We need a bar that plugs the outer wing panel into the centre wing and carries all the bending between them. On each side it enters a drawn aluminium tube, 20 mm square outside with 1 mm walls, whose inside corners are not sharp. The two tubes meet at 3.9°, the outer one rising. Measured from the joint along each tube, a 4.5 mm hole in the lower wall, 60 mm in, takes an M4 screw from below. Both tubes are clear inside for at least 150 mm. At 4 g the panel lifts with 120 N, centred 451 mm outboard of the joint. Crews push the panel on by hand in a field, often with grit about, and pull it off the same day. Mass counts. 60 a year.

The joint carries 120 N × 0.451 m = 54 N m. The bar is 7075-T6, milled on its side from flat bar, so that one outline cuts both legs and the 3.9° bend between them.

It is 17.6 mm square, which leaves 0.4 mm in an 18 mm bore for tube tolerance and grit. That play would let the panel rock, so each M4 screw pulls the bar down onto the tube's lower wall. Its thread is tapped straight into the bar. Edges have 1 mm chamfers to clear the tube's inside corners. Each end tapers by 1.5 mm all round over 5 mm, to find the tube by hand.

Each leg reaches 110 mm in, about six times its depth, which keeps the wall forces low. Five 12 mm windows a leg run across the middle of the depth, where bending stress is least. They save about 56 g in all, and stress at a window is still only about 90 MPa.

The model, in CadQuery:

```python
"""Joiner."""

import math
import cadquery as cq

DIHEDRAL = 3.9
SPAR = 20
SPAR_WALL = 1
JOINER, JOINER_REACH, JOINER_BOLT = 17.6, 110, 60  # for drawn tube to EN 754-7; its bolts pull it down on the lower wall
JOINER_EDGE, JOINER_NOSE = 1, (5, 1.5)  # chamfers: for the tube's inside corners, and as a lead-in all round
JOINER_WINDOWS, JOINER_WINDOW = (12, 28, 44, 76, 92), 12


def sin(degrees):
    return math.sin(math.radians(degrees))


def cos(degrees):
    return math.cos(math.radians(degrees))


nose, taper = JOINER_NOSE
middle = SPAR_WALL + JOINER / 2
mitre = cq.Plane(origin=(0, 0, 0), xDir=(0, 1, 0), normal=(cos(DIHEDRAL / 2), 0, sin(DIHEDRAL / 2)))

section = (
    cq.Workplane("YZ", origin=(0, 0, middle))
    .rect(JOINER, JOINER)
    .extrude(-JOINER_REACH)
    .edges("|X")
    .chamfer(JOINER_EDGE)
)
windows = (
    cq.Workplane("XZ", origin=(0, 0, middle))
    .pushPoints([(-x, 0) for x in JOINER_WINDOWS])
    .circle(JOINER_WINDOW / 2)
    .extrude(SPAR, both=True)
)
bolt = cq.Workplane("XY", origin=(-JOINER_BOLT, 0, middle)).circle(4 / 2).extrude(SPAR, both=True)
beyond = cq.Workplane(mitre).rect(4 * SPAR, 4 * SPAR).extrude(SPAR)

joiner = (
    cq.Workplane("YZ", origin=(-JOINER_REACH, 0, middle))
    .rect(JOINER - 2 * taper, JOINER - 2 * taper)
    .workplane(offset=nose)
    .rect(JOINER, JOINER)
    .workplane(offset=JOINER_REACH - nose)
    .rect(JOINER, JOINER)
    .loft(ruled=True)
    .intersect(section)
    .cut(windows)
    .cut(bolt)
    .cut(beyond)
    .mirror(mitre.zDir, (0, 0, 0), union=True)
)

result = joiner
```
